Three of these, at 120 degrees, hang a fan's motor and inlet in its duct; the datum is the front face of the motor's cup, 116 mm across, on the fan's axis. Ahead of it are an M4 stud 167 mm from the axis with its seat at 19 mm, an outer cone flaring at 45 degrees to 315 mm across at 16 mm, with a flat rim out to 320 mm, and the propeller from 30.5 mm on; guard rings of 2.5 mm wire run from 68 mm radius, 17 mm behind, to 153.5 mm radius, 6 mm ahead, and an inner cone of 107 mm radius starts 5 mm behind. A 60 N push can come on a knob 133 mm behind, air must pass, and 90,000 a year are needed.

The part must be deep along the fan's axis for stiffness and thin across the air. Sheet on edge gives both: S235 steel, 1.8 mm, stamped and bent once.

Its rear edge slopes as the rings do, so all nine can be welded to it. A fin, 5 mm wide, reaches back along the inner cone's outside. The front edge ends in a 45 degree face that fits the outer cone.

The foot is bent square to the axis and seats on the stud. The sheet stands 10 mm beside the stud's radius, which leaves room for a nut. The hole is 5.5 mm for an M4 stud, so the frame can be centred in the duct.

Square to the axis, the push gives 60 x 0.152 = 9.1 N m at the studs, or at most 9.1 / (1.5 x 0.167) = 36 N along the axis on one web. Near the foot, where it is only 7.5 mm deep, that bends it with about 21 MPa. The foot bends more, as the stud stands 9.1 mm beside the middle of the sheet: 36 x 9.1 / (12 x 1.8² / 6) = 51 MPa, still far below the 235 MPa at which S235 yields. Sideways one web is weak; three share such loads, which a test must confirm.

CAD program (FreeCAD, mm):

```python
"""Web.

x runs outward from the fan's axis and y forward along it; y = 0 is 3 mm behind the front face of the motor's cup.
z runs across the sheet, and the stud's radius is at z = 10.
"""

import math

import FreeCAD as App
import Part
from FreeCAD import Vector

INNER_R = 107
CUP_R = 58
WEB_T, WEB_OFFSET, MOUNT_R, MOUNT_Z, MOUNT_HOLE = 1.8, 10, 167, 22, 5.5
GUARD_FIRST = 68
GUARD_Z = -13
GUARD_SLOPE = 0.275
GUARD_ROOT_Z = -26


def outline(t, corners):
    """Flat sheet: corners are (x, y, rounding)."""
    points = [Vector(c[0], c[1], 0) for c in corners]
    sheet = Part.Face(Part.makePolygon(points + points[:1])).extrude(Vector(0, 0, t))
    for x, y, rounding in [c for c in corners if len(c) > 2]:
        middle = Vector(x, y, t / 2)
        edge = min(sheet.Edges, key=lambda e: e.CenterOfMass.distanceToPoint(middle))
        sheet = sheet.makeFillet(rounding, [edge])
    return sheet


def flange(t, x, y, width, length):
    """An upright flange beyond a bend about x, with an inside radius of one thickness."""
    s = math.sqrt(0.5)
    x0 = x - width / 2
    top = 2 * t + length
    outer = Part.Arc(
        Vector(x0, y, 0),
        Vector(x0, y + 2 * t * s, 2 * t * (1 - s)),
        Vector(x0, y + 2 * t, 2 * t),
    ).toShape()
    upright = Part.makePolygon([
        Vector(x0, y + 2 * t, 2 * t),
        Vector(x0, y + 2 * t, top),
        Vector(x0, y + t, top),
        Vector(x0, y + t, 2 * t),
    ])
    inner = Part.Arc(
        Vector(x0, y + t, 2 * t),
        Vector(x0, y + t * s, 2 * t - t * s),
        Vector(x0, y, t),
    ).toShape()
    end = Part.makeLine(Vector(x0, y, t), Vector(x0, y, 0))
    profile = Part.Wire([outer, *upright.Edges, inner, end])
    solid = Part.Face(profile).extrude(Vector(width, 0, 0))
    corners = [e for e in solid.Edges
               if e.BoundBox.ZMin > top - 0.01 and e.BoundBox.XLength < 0.01]
    return solid.makeFillet(2 * t, corners)


def web_edge(r):
    return r, GUARD_Z + GUARD_SLOPE * (r - GUARD_FIRST)


WEB_ROOT, WEB_FRONT, FIN_IN, FIN_OUT, FIN_Z = CUP_R - 0.6, MOUNT_Z - 2 * WEB_T, INNER_R - 0.3, INNER_R + 5, -17
WEB = [(WEB_ROOT, GUARD_ROOT_Z), (62, GUARD_ROOT_Z, 2), (*web_edge(65), 3),
       (*web_edge(FIN_IN), 1), (FIN_IN, FIN_Z, 1), (FIN_OUT, FIN_Z, 2), (*web_edge(FIN_OUT), 1.5),
       (*web_edge(156), 5), (173, 6, 2), (173, WEB_FRONT), (157.1, WEB_FRONT, 3), (147.5, 28, 2), (66, 5, 3), (WEB_ROOT, -2)]
WEB_FOOT = (MOUNT_R, WEB_FRONT, 12, 12)

mount_hole = Part.makeCylinder(MOUNT_HOLE / 2, 3, Vector(MOUNT_R, MOUNT_Z, WEB_OFFSET), Vector(0, -1, 0))

web = outline(WEB_T, WEB).fuse(flange(WEB_T, *WEB_FOOT)).cut(mount_hole).removeSplitter()

result = web
Part.show(result)
```
